We need a shaft that drives a toy car's front turret and is also the pivot on which the turret swivels. Heights are from the floor:

- Pinion, pressed on, 11.05 to 14.45. It turns with the shaft, keeps the turret from dropping off, and must not slip down. An axle passes below; stay above 10.
- Turret's bore, 14.7 to 23.3, turning on the shaft.
- Frame bearing, 23.5 to 29.65.
- Worm wheel, pressed on from above, 29.9 to 34.5. Its hub is 4.2 mm across, and it must stop at 29.9.
- Top bearing, 34.75 to 40.6.

Bores will suit your diameters, and so will a recess in the pinion's underside if you want a head there. The shaft enters from below with the pinion already on it. When a hand shoves the car, the floor pushes the turret sideways with 18 N, and the shaft may have to carry all of that moment at 23.3. Torque reaches 131 N mm. 30,000 a year.

Bending decides the size. At 23.3 mm up, 18 N gives 419 N mm. A 2 mm pin would see 534 MPa and bend; 2.8 mm brings it down to 195 MPa, which low-carbon steel carries. So the shaft is 2.8 mm from the pinion up to the worm wheel.

Above that it steps down to 2 mm, which leaves the 4.2 mm hub a wall of 1.1 mm. The step, 18.85 mm from the foot, is the wheel's stop. At the foot a head of 4.2 × 0.8 mm stops the pinion, and takes the anvil while the wheel is pressed on. Both gears are thus placed by the pin itself, without gauges.

It is 29.75 mm long and cold headed from C10C wire: one blow extrudes the tip and the next upsets the head. That makes both steps without cutting. The gear seats are then knurled, and the tip has a 0.3 mm chamfer to enter the wheel.

CAD program (build123d, mm):

```python
"""Upright shaft. z = 0 is its foot, 11.05 above the floor."""

from build123d import *

LEAD_IN = 0.3
WIRE = 2  # the tip, extruded from thicker wire
FLOAT = 0.25
JOURNAL = 2.8
SHAFT_HEAD_D, SHAFT_HEAD_T = 4.2, 0.8  # at its foot: the pinion's stop, and the anvil's seat
PLY = 2.5
DECK_Z = 17.5  # underside
DECK_TOP = DECK_Z + PLY
WHEEL_HUB_BELOW = 1.6
PINION_W = 3.4
STANDOFF = 1
UNIT_Z = DECK_TOP + STANDOFF
RIM_H = 2.8
BAY_H = 15.4  # room for the car's motor, between the frame's bed and its top plate
MOTOR_Z = RIM_H + BAY_H / 2
PLATE_Z = RIM_H + BAY_H
PLATE_T = 1.4
TYRE_D = 16
AXLE_Z = TYRE_D / 2
BOX_H = 7.8
BOX_WALL = 1.1
SHAFT_Z = AXLE_Z + BOX_H - BOX_WALL - FLOAT - PINION_W
SHAFT_L = UNIT_Z + PLATE_Z + PLATE_T + 0.2 - SHAFT_Z
JOURNAL_L = UNIT_Z + MOTOR_Z - WHEEL_HUB_BELOW - SHAFT_Z  # from the foot to the shoulder that stops the worm wheel


def shaft_profile(length, steps=()):
    """Half the section of a shaft, as (radius, z). The tip is chamfered, and so is the foot unless a step starts there; steps: (diameter, from, to) of what is thicker than the tip."""
    r = WIRE / 2
    thick = [(d / 2, z) for d, *ends in steps for z in ends]
    foot = [(r - LEAD_IN, 0), (r, LEAD_IN), *((r, z) for _, z in thick[:1])] if not thick or thick[0][1] else []
    return [(0, 0), *foot, *thick, *((r, z) for _, z in thick[-1:]), (r, length - LEAD_IN), (r - LEAD_IN, length), (0, length)]


UPRIGHT_SHAFT = shaft_profile(SHAFT_L, [(SHAFT_HEAD_D, 0, SHAFT_HEAD_T), (JOURNAL, SHAFT_HEAD_T, JOURNAL_L)])
profile = UPRIGHT_SHAFT

with BuildPart() as shaft:
    with BuildSketch(Plane.XZ):
        Polygon(*profile, align=None)
    revolve(axis=Axis.Z)

result = shaft.part
```
